We need a tyre for the road wheels of a 280 kg tracked robot, 960 a year. The wheels run in pairs on the inside of a rubber track.

The aluminium rim is a plain cylinder, 98 mm across and 30 wide, with 1 mm chamfers at its edges. Measured from the track's middle it spans 31 to 61 mm. Guide lugs on the track end at 28 mm, and the track's edge is at 65. The suspension is set for a rolling diameter of 108 mm.

Each tyre carries 172 N at rest and about 1.3 kN when a strut bottoms on a kerb. At full speed the wheel turns at 255 rpm, for minutes at a time. It meets water, ash, oil and the warmth of a nearby fire.

Chloroprene suits the surroundings: it resists weather and oil, and stops burning more readily than natural rubber.

Rim and rolling diameter leave 5 mm of rubber, in a plain ring as wide as the rim. Using the full 30 mm spreads the 1.3 kN of a kerb strike as far as the wheel allows, and still leaves 3 mm to the guide lugs and 4 to the track's edge. The outer corners have a 2 mm radius, so that a lug that wanders against the tyre slides off and doesn't peel the edge.

At 960 a year a simple two-part mould pays. It parts on the middle of the width, and each half draws off freely. The ring is moulded by itself and then glued to the rim, so the mould needn't hold a wheel, and a worn tyre can be replaced on its wheel.

CAD program (OpenSCAD, mm):

```openscad
// Tyre.

$fn = 192;

wheel_d = 108;
tyre_t = 5;
rim_in = 31;
rim_out = 61;
edge_r = 2;

// Half section of the tyre, its two outer corners rounded.
module section() {
    inner_r = wheel_d / 2 - tyre_t;
    tread_r = wheel_d / 2 - edge_r;

    hull() {
        translate([inner_r, rim_in])
            square([tyre_t - edge_r, rim_out - rim_in]);
        for (y = [rim_in + edge_r, rim_out - edge_r])
            translate([tread_r, y])
                circle(edge_r, $fn = 48);
    }
}

rotate_extrude()
    section();
```
